Users of a small gripper add two inductive switches to see whether it is open or closed. This part holds both against the side of the body, and each must slide lengthwise for setting.

Datum: the M3 threaded hole in the flat side face; y up, toward the moving jaws.
- Switches: plain 4 mm barrels, parallel to y, lying on the face on either side of the screw.
- Targets: above the switches, 5.8 mm apart, centred on the datum. The barrels should be as close to that spacing as possible.
- Thread: 5.2 mm deep at most.
- Room: x ±8.1, y from −11 to +7, and 8 mm off the face.
- One screw clamps everything, and its head must not stand out.

Clean, dry air; 2,000 a year.

One screw must press two barrels to the face, so the clamp is a bridge with two open seats. In PA6-GF30 it is moulded in a two-plate tool. The seats open toward the body, so the core forms them without slides. Sides have 0.6 degrees of draft.

The seats are 4.1 mm wide and 3.8 mm deep. The barrels stand 0.2 mm proud and are nipped when the screw is tightened.

The M3 screw passes between the barrels. At 7.2 mm pitch they leave 3.2 mm, which is as close as the screw allows. A rib there would be thinner than the screw's hole, so it is left out round the screw.

The body is 15 × 7.8 × 7 mm, with 1.85 mm of wall outside each seat. The barrels hold it 0.2 mm off the face, so an M3×10 countersunk screw, sunk 0.6 mm, enters the thread by 3.4 mm.

The part in build123d (millimetres):

```python
"""Sensor clamp. Stands on z = 0, the face against the block; x across the two seats, y along them."""

from build123d import *

M3_SUNK_HEAD = 6
M3_HEAD_RIM = 0.2
CLAMP_T = 7
CLAMP_W = 15
CLAMP_L = 7.8
CLAMP_CORNER = 0.8
SEAT_W, SEAT_R, SEAT_DEPTH, SEAT_PITCH = 4.1, 2, 3.8, 7.2  # as close as the screw between the barrels allows
CLAMP_WINDOW_L, CLAMP_WINDOW_DEPTH = 3.8, 3.3  # the rib between the seats is left out round the screw
CLAMP_RECESS, CLAMP_SCREW_SUNK = 6.2, 0.6
CLAMP_HOLE = 3.2
DRAFT = 0.6  # the moulded clamp's sides lean in


def clamp_blank():
    with BuildPart() as blank:
        with BuildSketch():
            Rectangle(CLAMP_W, CLAMP_L)
        extrude(amount=CLAMP_T, taper=DRAFT)
        chamfer(blank.edges().group_by(Axis.Z)[-1].filter_by(Axis.Y), CLAMP_CORNER)
    return blank.part


def clamp_screw_hole():
    r, rim, seat = CLAMP_HOLE / 2, CLAMP_RECESS / 2, CLAMP_T - CLAMP_SCREW_SUNK - M3_HEAD_RIM + (CLAMP_RECESS - M3_SUNK_HEAD) / 2
    with BuildPart() as hole:
        with BuildSketch(Plane.XZ):
            Polygon((0, CLAMP_WINDOW_DEPTH), (r, CLAMP_WINDOW_DEPTH), (r, seat - rim + r), (rim, seat), (rim, CLAMP_T), (0, CLAMP_T), align=None)
        revolve(axis=Axis.Z)
    return hole.part


with BuildPart() as clamp:
    add(clamp_blank())
    with BuildSketch(Plane.XZ) as seats:
        with GridLocations(SEAT_PITCH, 0, 2, 1):
            Trapezoid(SEAT_W, SEAT_DEPTH, 90 - DRAFT, align=(Align.CENTER, Align.MIN))
        fillet(seats.vertices().group_by(Axis.Y)[-1], SEAT_R)
    extrude(amount=CLAMP_L, both=True, mode=Mode.SUBTRACT)
    with BuildSketch():
        Rectangle(SEAT_PITCH, CLAMP_WINDOW_L)
    extrude(amount=CLAMP_WINDOW_DEPTH, taper=DRAFT, mode=Mode.SUBTRACT)
    add(clamp_screw_hole(), mode=Mode.SUBTRACT)

result = clamp.part
```
